The emergency stop button on a vehicle's hood should sit low enough not to be knocked by passing loads, yet be easy to slap. Design the recess that holds it. Each vehicle has two, so 400 a year.

Datum: the underside of the hood's 2 mm top sheet, on the button's axis. The sheet has an 83 mm hole and four M4 studs on a 70 mm square, which reach 10 mm below the datum. The button has a 40 mm head, stands 35 mm above its panel and needs a 22.5 mm hole in a panel of 1 to 6 mm; its ring nut goes on from below, and its body reaches 45 mm below the panel's upper face. Frame parts begin 46 mm below the datum, but none comes within 33 mm of the button's axis, so the body passes beside them.

A fist may hit it with 250 N. The recess is seen by everybody, and gets scratched.

A cup with a flange does it in one piece. Moulding suits its shape: it pulls straight out of a two-part tool without slides, which keeps the tool affordable at 400 a year. Yellow PC-ABS is tough enough for fists and coloured right through, so scratches show little. Black would hide dirt better, but is the wrong ground for an emergency stop: ISO 13850 asks for yellow behind the red button wherever practicable, and here it is, as it takes only another pigment in the same tool.

The floor lies 28 mm below the datum, so the button stands 5 mm proud of the hood. The cup's outside ends at 31 mm, 15 mm above the frame. Inside, it is 74 mm wide at the floor, which leaves 17 mm round the button's head for fingers.

Walls, floor and flange are all about 3 mm, so they cool evenly. The cup's sides taper about 2 degrees for release. Its 82 mm rim fills the sheet's hole flush with the top. The flange, 88 mm square, hangs on the four studs through 4.8 mm holes.

The model, in build123d:

```python
"""Stop well. Sinks the stop button into the hood; z = 0 is the top's underside."""

# Moulded in yellow PC-ABS: the ground behind a red emergency stop button (ISO 13850).

from build123d import *

SKIN = 2
WELL_D = 82
WELL_DEPTH = 28
GAUGE = 3
PANEL_HOLE = 22.5
STUD_EAR = 3
WELL_STUDS = (70, 70)
WELL_TAPER = 2
UP = (0, 0, 1)
BELOW = (Align.CENTER, Align.CENTER, Align.MAX)
BOTH = (1, -1)


def facing(way, points):
    """A place at each point, with its z along way."""
    return [Location(Plane(point, z_dir=way)) for point in points]


def corners(size, z=0, x=0, y=0):
    """The corners of a rectangular hole pattern; two holes if one size is 0."""
    return list(dict.fromkeys((x + a * size[0] / 2, y + b * size[1] / 2, z) for a in BOTH for b in BOTH))


def holes(way, points, d, depth):
    """Holes into the face that looks along way."""
    with Locations(*facing(way, points)):
        Cylinder(d / 2, depth, align=BELOW, mode=Mode.SUBTRACT)


def turned(profile):
    """Revolves a profile of (diameter, z) about z."""
    with BuildSketch(Plane.XZ) as half:
        Polygon(*[(d / 2, z) for d, z in profile], align=None)
    revolve(half.sketch, Axis.Z)


with BuildPart() as well:
    with BuildSketch():
        RectangleRounded(WELL_STUDS[0] + 18, WELL_STUDS[1] + 18, 9)
    extrude(amount=-STUD_EAR)
    turned([(0, SKIN), (WELL_D, SKIN), (WELL_D, -STUD_EAR), (WELL_D - WELL_TAPER, -WELL_DEPTH - GAUGE), (0, -WELL_DEPTH - GAUGE)])
    with Locations((0, 0, SKIN)):
        Cone((WELL_D - WELL_TAPER) / 2 - GAUGE, WELL_D / 2 - GAUGE, SKIN + WELL_DEPTH, align=BELOW, mode=Mode.SUBTRACT)
    fillet(well.edges().sort_by(Axis.Z)[0], 1.5 * GAUGE)
    fillet([e for e in well.edges() if e.is_closed and round(-e.center().Z, 1) in (STUD_EAR, WELL_DEPTH)], GAUGE / 2)
    holes(UP, [(0, 0, -WELL_DEPTH)], PANEL_HOLE, GAUGE)
    holes(UP, corners(WELL_STUDS), 4.8, STUD_EAR)

result = well.part
```
